Fingers must not reach two meshing gears on the left upright of a hand-cranked mill. We need the surround that encloses them; a separate flat cover will close its outer side.

Take heights from the lower gear's axis and depths outward from the upright's face. The upper gear's axis moves between 60 and 65. Both gears are 73 mm over the tips. Their teeth run from 2.5 to 21.5 deep, and their clamping screws end at 21.7. Behind the teeth, 44 mm hubs pass back into the upright. The bench is 61 below the axis.

The upright has four M5 threaded holes, at heights −15 and 65, 41.5 either side of the axis. Screws through the cover enter them inside 7 mm spacer tubes. The gears go on after the surround is in place. It carries no working load. Dry workshop, metal filings, 1,500 a year.

Dies are out of proportion for 1,500 simple boxes, so this is a tray laser-cut from 1.5 mm DC01 sheet, bent and painted. It measures 161 × 96 mm, which leaves 10 mm round the gear tips with the upper gear at 65, and 15 mm above it at 60.

The 22.5 mm depth puts the cover 0.8 mm beyond the clamping screws. The floor is 1 mm behind the teeth.

One slot, 48 mm wide with end centres 65 mm apart, lets both hubs through with 2 mm to spare wherever the upper gear stands. Four 5.5 mm holes take the cover screws, and the spacer tubes clamp the floor to the upright. The holes end only 0.75 mm from the bends, which would pull them out of shape if they were laser-cut to size. So they are laser-cut at 3 mm, which leaves 2 mm to the bends, and drilled to 5.5 from the back after bending. The drill takes off 1.25 mm all round, and any slight distortion with it. The holes are deburred before painting, so that the spacer tubes sit flat. The model shows them finished; the flat pattern for the laser has them at 3 mm.

All bends share one radius. Reliefs of 3.5 mm at the corners let the walls fold without tearing. They stay open, so they stop fingers but not fine filings.

The model, in CadQuery:

```python
"""Guard. A folded tray round the coupling gears.

The origin is on the upright's face, 25 above the lower gear's axis; X points up and Z outward.
"""

import cadquery as cq

ROLL_D = 60
GAP_MAX = 5
LOWER_Z = 61
BACKLASH = 0.05
DRIVE_PINION, DRIVE_WHEEL = (2.5, 13, 0.5, BACKLASH), (2.5, 27, -0.5, BACKLASH)  # gears elsewhere in the mill; here they only set the origin's height
LAY_CENTRES = DRIVE_PINION[0] * (DRIVE_PINION[1] + DRIVE_WHEEL[1]) / 2
BOX_Z = LOWER_Z + LAY_CENTRES / 2
BOX_W = 96
HUB_CLEAR = 48
COVER_HOLE = 5.5  # finished size: laser-cut at 3, and drilled after bending
COVER_SCREWS = [(up, across) for up in (-40, 40) for across in (-41.5, 41.5)]  # from the origin
GUARD_BOTTOM, GUARD_H, GUARD_DEPTH, SHEET_T = 13, 161, 22.5, 1.5
GUARD_AT = (GUARD_BOTTOM + GUARD_H / 2 - BOX_Z, 0)
RELIEF, SEAM = 3.5, 0.2  # at the corners of the folded tray
GUARD_SLOT = ROLL_D + GAP_MAX  # between the centres of the opening for the gear hubs
UP = (True, True, False)


def guard_opening():
    return (
        cq.Workplane("XY", origin=(LOWER_Z + GUARD_SLOT / 2 - BOX_Z, 0, 0))
        .slot2D(GUARD_SLOT + HUB_CLEAR, HUB_CLEAR)
        .extrude(SHEET_T)
    )


def guard_block(inset):
    return (
        cq.Workplane("XY", origin=(*GUARD_AT, inset))
        .box(GUARD_H - 2 * inset, BOX_W - 2 * inset, GUARD_DEPTH, centered=UP)
        .faces("<Z")
        .edges()
        .fillet(2 * SHEET_T - inset)
    )


reliefs = (
    cq.Workplane("XY", origin=(*GUARD_AT, 0))
    .rarray(GUARD_H, BOX_W, 2, 2)
    .rect(2 * RELIEF, 2 * RELIEF)
    .extrude(RELIEF, both=True)
)
seams = (
    cq.Workplane("XY", origin=(*GUARD_AT, 0))
    .rarray(GUARD_H - 2 * SHEET_T - SEAM, BOX_W, 2, 2)
    .rect(SEAM, 2 * RELIEF)
    .extrude(GUARD_DEPTH)
)
screw_holes = (
    cq.Workplane("XY")
    .pushPoints(COVER_SCREWS)
    .circle(COVER_HOLE / 2)
    .extrude(GUARD_DEPTH)
)

guard = (
    guard_block(0)
    .cut(guard_block(SHEET_T))
    .cut(reliefs)
    .cut(seams)
    .cut(guard_opening())
    .cut(screw_holes)
)

result = guard
```
